Under the left foot of a 1.65 kg robot goes a sole that passes up to 40 N from a glued rubber pad to the ankle bracket, at worst near the foot's inner edge. With x forward, y outward and z = 0 at its top, it closes a foot shell whose rim is a smooth curve through (−48, 0), (−46, ±17), (−35, ±28), (−12, ±31), (14, ±31), (38, ±29), (55, ±18) and (60, 0); the shell is open over the bracket and right through its inner side, from x = −26.7 to 26.7 at the seam; it takes 2 mm screws at (−34, ±13) and (36, ±13), and its gate may leave a stub at x = 28 on the outer edge. The bracket rests on top from x = −16.5 to 16.5 and y = 4.5 to 23, with M2 threads at (±10, 9) and (±10, 18.5); all screw heads are 4 mm across and 0.8 high, the pad must lie flat, and 50,000 are made a year.

Forty newtons at the inner edge act about 34 mm from the bracket. If only a strip as long as the bracket's 33 mm took that, a plate 2.2 thick would see 6 × 40 × 34 / (33 × 2.2²) = 51 MPa, close to the yield of PC-ABS. The load spreads wider in the plate, but the shell is open at just that edge and can help only from in front of and behind the gap. Ribs on top would have to stop at the bracket, where the plate bends most, so I leave them out and keep both faces flat; this is to be tested, with the 40 N at the middle of the inner edge.

The plate follows the shell's rim exactly. Eight clearance holes of 2.3 mm take the screws. From below, each is widened to 4.6 mm for a depth of 1.0, so the heads lie 0.2 under the surface and the pad stays flat. That leaves 1.2 mm of plastic under every head.

A shallow pocket in the top, 5 mm wide and 0.6 deep at the outer edge, takes the stub of the shell's gate and lets the seam close.

The model, in build123d:

```python
"""Left sole."""

import math
from build123d import *

CLEAR = 2.3
RECESS_D = 4.6
SOLE_T = 2.2
SOLE_RECESS = 1
FOOT_TAPS = [(x, y) for x in (15.5, 25) for y in (-10, 10)]
SHUT_OFF = 4
GATE_POCKET = (5, 0.6)  # width and depth of the pocket that takes the vestige of a neighbour's gate in a seam
FOOT_MIDDLE = 6.5
FOOT_RIM = [(-48, 0), (-46, 17), (-35, 28), (-12, 31), (14, 31), (38, 29), (55, 18), (60, 0)]  # heel to toe
FOOT_SCREWS = [(x, y) for x in (-34, 36) for y in (-13, 13)]
FOOT_GATE = (28, 27.5)  # where the shell's seam is gated: along the foot, and from there outward


def posts(points, d, z0, z1, draft=0.0, mode=Mode.ADD, on=Plane.XY):
    """Round posts or holes, d across at z0, that narrow by the draft toward z1."""
    far = d / 2 - abs(z1 - z0) * math.tan(math.radians(draft))
    feet = [Plane(on.from_local_coords((x, y, z0)), on.x_dir * 3 - on.y_dir * 4, on.z_dir * (z1 - z0)) for x, y in points]
    add([Solid.make_cone(d / 2, far, abs(z1 - z0), foot) if draft else Solid.make_cylinder(d / 2, abs(z1 - z0), foot) for foot in feet], mode=mode)


def slab(x0, x1, y0, y1, z0, z1, radius=0.0, draft=0.0, mode=Mode.ADD, on=Plane.XY):
    """A block or pocket with upright corners of that radius, which narrows by the draft from z0 toward z1."""
    with BuildSketch(on.offset(z0)) as plan:
        with Locations(((x0 + x1) / 2, (y0 + y1) / 2)):
            RectangleRounded(x1 - x0, y1 - y0, radius) if radius else Rectangle(x1 - x0, y1 - y0)
    raised(plan.sketch, z1 - z0, draft, mode)


def raised(sketch, height, draft=0.0, mode=Mode.ADD):
    """Extrudes a sketch up or down, with draft."""
    faces = [face if height > 0 else -face for face in sketch.faces()]
    extrude(faces, abs(height), taper=draft, mode=mode)


FAR = 70


def both_halves(half):
    return [*half, *((x, -y) for x, y in half[-2:0:-1])]


def ring(points, z=0.0):
    return Wire([Edge.make_spline([Vector(x, y, z) for x, y in points], periodic=True, parameters=list(range(len(points) + 1)))])


SOLE_TAPS = [(y, x - FOOT_MIDDLE) for x, y in FOOT_TAPS]

(x, y), (wide, deep) = FOOT_GATE, GATE_POCKET
with BuildPart() as sole:
    extrude(Face(ring(both_halves(FOOT_RIM))), SOLE_T, dir=(0, 0, -1))
    posts(FOOT_SCREWS + SOLE_TAPS, CLEAR, -SOLE_T, 0, mode=Mode.SUBTRACT)
    posts(FOOT_SCREWS + SOLE_TAPS, RECESS_D, -SOLE_T, SOLE_RECESS - SOLE_T, mode=Mode.SUBTRACT)
    slab(x - wide / 2, x + wide / 2, y, FAR, 0, -deep, 1, SHUT_OFF, Mode.SUBTRACT)

result = sole.part
```
